- Holds a small camera just outside the upper rear corner of a steel test frame, looking forward along the frame's side.
- Datum: the frame's outer side face and its top. The bracket lies on the flat rear face of an 80 mm high rail.
- The rail has two M8 threads, 110 and 160 mm inward from the side face and 50 mm below the top.
- Camera: 26 mm in diameter, 46 mm long, 60 g, with a 1/4-20 thread 8 mm deep in its back. Its axis is 70 mm outside the side face, 50 mm below the top. Its screw is 12.7 mm long.
- Bolt heads stand 18 mm out of the side face.
- The frame's top is 1700 mm above the floor. People move equipment past this corner. Dry laboratory.
- Two a year.

The camera weighs only 0.6 N, so knocks and shaking decide, not strength. A flat plate reaches from the rail to the camera without a bend, and 6 mm of S235 cut by laser is stiff enough to lean on. It also leaves the 12.7 mm screw 6.7 mm in the camera's 8 mm thread.

The plate is 76 mm high and 325 mm long. Two 9 mm holes take the M8 screws. The camera sits on an 18 mm wide tongue with a 6.6 mm hole, and a window round the tongue leaves a closed loop. The loop runs to 140 mm outside the frame, 57 mm past the camera's edge, so something pushed past from behind meets steel first. Its outer corners are rounded to 18 mm for the same passers-by. That alone would not protect them: the loop is 1612 to 1688 mm above the floor, at face height, and would meet them with a square 6 mm edge. So the edges of outline and window are broken by 0.5 mm on both faces before coating, and a push-on rubber trim for 6 mm plate goes round the loop's outer edge after it. The trim is a bought strip 320 mm long that bends round the 18 mm corners. Both its ends stop 10 mm outside the side face, so that it isn't pinched between plate and frame. Black powder coat finishes the plate.

CAD program (build123d, mm):

```python
"""Camera bracket.

The origin is on the rail's rear face, at the frame's side face and 50 mm below its top.
x runs inward along the rail, y up and z to the rear; the names that end in _Y hold places along x.
"""

from typing import NamedTuple
from build123d import *

UP, DOWN = (0, 0, 1), (0, 0, -1)
PITCH = {3: 0.5, 4: 0.7, 5: 0.8, 6: 1, 8: 1.25, 10: 1.5, 12: 1.75}  # ISO 261 coarse threads
CORE = {3: 2.5, 4: 3.3, 5: 4.2, 6: 5, 8: 6.8, 10: 8.5, 12: 10.2}


class Holes(NamedTuple):
    """Equal holes that start at the given points and run along way."""
    at: list
    way: tuple
    d: float
    depth: float
    kind: str = "plain"  # plain, tap or ream
    blind: bool = False
    head: tuple = ()  # counterbore: diameter, depth
    sink: float = 0  # countersink diameter
    fine: float = 0  # pitch of a fine thread

    @property
    def pitch(self):
        return self.fine or PITCH[self.d]

    @property
    def core(self):
        return self.d - self.fine if self.fine else CORE[self.d]


def grid(xs, ys, z):
    return [(x, y, z) for x in xs for y in ys]


CAMERA_SCREW_Y = (110, 160)
BRACKET_T, BRACKET_H, BRACKET_SPAN, CAMERA_Y = 6, 76, (-140, 185), -70
BRACKET_WINDOW = [(-118, -20, 10), (-30, -20, 6), (-30, -9, 3), (-80, -9, 5), (-80, 9, 5), (-30, 9, 3), (-30, 20, 6), (-118, 20, 10)]
BRACKET_HOLES, CAMERA_HOLE = Holes(grid(CAMERA_SCREW_Y, [0], BRACKET_T), DOWN, 9, BRACKET_T), Holes([(CAMERA_Y, 0, BRACKET_T)], DOWN, 6.6, BRACKET_T)
EDGE = 0.5  # broken off for passers-by; the rubber trim on the loop's outer edge is bought and not drawn
HIGH = (Align.CENTER, Align.CENTER, Align.MAX)


def mouths(holes, inward=0):
    """A place at the mouth of each hole, with z pointing out of it."""
    way = Vector(holes.way)
    return [Plane(Vector(p) + way * inward, z_dir=-way).location for p in holes.at]


def drill(*sets):
    for holes in sets:
        with Locations(*mouths(holes, -1)):
            past = 1 if holes.blind else 1.5
            Cylinder(holes.d / 2, holes.depth + past, align=HIGH, mode=Mode.SUBTRACT)
            if holes.blind and holes.kind == "tap":
                Cylinder(holes.core / 2, holes.depth + 1 + 2 * holes.pitch, align=HIGH, mode=Mode.SUBTRACT)
            if holes.blind and holes.kind == "ream":
                Cylinder(holes.d / 2 - 0.1, holes.depth + 1.6, align=HIGH, mode=Mode.SUBTRACT)
            if holes.head:
                Cylinder(holes.head[0] / 2, holes.head[1] + 1, align=HIGH, mode=Mode.SUBTRACT)
            if holes.sink:
                Cone(1, holes.sink / 2 + 1, holes.sink / 2, align=HIGH, mode=Mode.SUBTRACT)


def outline(corners):
    """A polygon whose corners (x, y, radius) are rounded."""
    with BuildSketch() as sketch:
        Polygon(*[c[:2] for c in corners], align=None)
        for x, y, r in corners:
            if r:
                fillet(sketch.vertices().sort_by_distance((x, y, 0))[0], r)
    return sketch.sketch


tip, root = BRACKET_SPAN
with BuildPart() as piece:
    extrude(outline([(tip, -BRACKET_H / 2, 18), (root, -BRACKET_H / 2, 6), (root, BRACKET_H / 2, 6), (tip, BRACKET_H / 2, 18)]), BRACKET_T, dir=UP)
    extrude(outline(BRACKET_WINDOW), BRACKET_T, dir=UP, mode=Mode.SUBTRACT)
    edges = piece.edges().group_by(Axis.Z)
    chamfer(edges[0] + edges[-1], EDGE)
    drill(BRACKET_HOLES, CAMERA_HOLE)

result = piece.part
```
